The case holds the lithium-ion cells of a removable underwater battery, used to 40 m (4 bar). Datum: its underside, centred; mm.

Twelve cells, 18.4 x 65, lie lengthwise in two blocks end to end, starting 5.9 from the middle. Each has three columns at 18.7 pitch and rows at 11.8 and 31.4 high. Soft resin round the cells will back the long walls and floor, and plastic tubes prop the end walls. Two gas channels stay open along the floor, 9.35 off the centre line.

A lid closes the case for good at 45.6. An M5 bolt passes upward through the middle, sealed from the cells, and must stay captive on a brass insert, 6 across and 7 long. Each block gets a burst disc, 34 x 0.3, which opens outward. The bay is 63.2 x 152. The plastic must not feed a fire. Make 30,000 a year.

A bare 2.5 mm floor across 56 mm would see 0.75 x 0.4 x 56² / 2.5² = 150 MPa at depth, far too much for any unfilled plastic. The case therefore relies on the resin and the tubes for support and can stay thin. PC-ABS V0 resists flame and can be welded to a lid of the same material.

It is 61.2 x 150 mm below and grows by its draft to about 62.2 x 151 mm at the rim, which leaves 0.5 mm a side in the bay. The long lower edges have an 11.7 mm radius: the cell's 9.2 plus the wall.

A tube in the middle, 9.8 mm across at the rim, takes the bolt past the cells and has a seat for the insert at its foot. The seat is 5.6 mm across, so the insert's knurl melts 0.2 mm a side into the plastic. A seat of 6 mm, no smaller than the insert, couldn't grip it, and the bolt would not stay captive. The hole that the insert's maker gives is still to be checked against the 5.6 mm before the mould is cut.

Under each block, eight 3 mm holes lead from the gas channels to a shallow recess for the burst disc. The disc lies outside, so the water presses it on to its seat.

CAD program (FreeCAD, mm):

```python
"""Pack case. Under each cell block, eight holes lead from the gas channels to a burst disc, which the water presses on to its seat. An insert, melted into a smaller seat in the tube, keeps the bolt captive. The underside lies at z = 70.9."""

import math
import FreeCAD as App
import Part
from FreeCAD import Vector

DRAFT = 0.6
LEAN = math.tan(math.radians(DRAFT))
GAP = 0.15
PACK_Z = 70.9
LID_Z = 116.5
PACK_HALF, PACK_LONG, PACK_WALL, PACK_R = 30.6, 75, 2.5, 11.7
BURST_Y = 38.4
BURST_D = 34
BURST_DEEP = 0.4
BURST_HOLE = 3
BURST_HOLES = 4
BURST_PITCH = 4.5
CELL_PITCH = 18.7
TUBE_D = 9.8
TUBE_BORE = 5.6
INSERT_HOLE = 5.6  # the insert is 6 across, and is melted in
INSERT_L = 7


def post(x, y, z0, z1, d, grow=1):
    """A round post or core pin, d across at z0, that grows (1) or narrows (-1) by its draft toward z1."""
    end = d / 2 + grow * abs(z1 - z0) * LEAN
    return Part.makeCone(d / 2, end, abs(z1 - z0), Vector(x, y, z0), Vector(0, 0, z1 - z0))


def rod(start, way, d, length):
    return Part.makeCylinder(d / 2, length, Vector(*start), Vector(*way))


def rectangle(x, y, z):
    return Part.makePolygon([Vector(-x, -y, z), Vector(x, -y, z), Vector(x, y, z), Vector(-x, y, z), Vector(-x, -y, z)])


def tub(t, edge):
    z = PACK_Z + t
    out = (LID_Z - z) * LEAN
    bottom = rectangle(PACK_HALF - t, PACK_LONG - t, z)
    top = rectangle(PACK_HALF - t + out, PACK_LONG - t + out, LID_Z)
    shape = Part.makeLoft([bottom, top], True, True)
    long_edges = [e for e in shape.Edges if abs(e.CenterOfMass.z - z) < 0.01 and abs(e.CenterOfMass.x) > 1]
    shape = shape.makeFillet(PACK_R - t, long_edges)
    faces = sorted(shape.Faces, key=lambda f: f.CenterOfMass.y)
    end_edges = [e for f in (faces[0], faces[-1]) for e in f.Edges if e.CenterOfMass.z < LID_Z - 1]
    return shape.makeFillet(edge, end_edges)


def tube_bore():
    return post(0, 0, PACK_Z + INSERT_L + 1, LID_Z, TUBE_BORE)


case = tub(0, 3).cut(tub(PACK_WALL, 0.6))
case = case.fuse(post(0, 0, LID_Z, PACK_Z + PACK_WALL, TUBE_D)).removeSplitter()
case = case.cut(tube_bore()).cut(rod((0, 0, PACK_Z), (0, 0, 1), INSERT_HOLE, INSERT_L + 1))
for s in (1, -1):
    case = case.cut(rod((0, s * BURST_Y, PACK_Z), (0, 0, 1), BURST_D + 2 * GAP, BURST_DEEP))
    for x in (-CELL_PITCH / 2, CELL_PITCH / 2):
        for i in range(BURST_HOLES):
            y = s * BURST_Y + (i - (BURST_HOLES - 1) / 2) * BURST_PITCH
            case = case.cut(rod((x, y, PACK_Z), (0, 0, 1), BURST_HOLE, PACK_WALL))

result = case.removeSplitter()
Part.show(result)
```
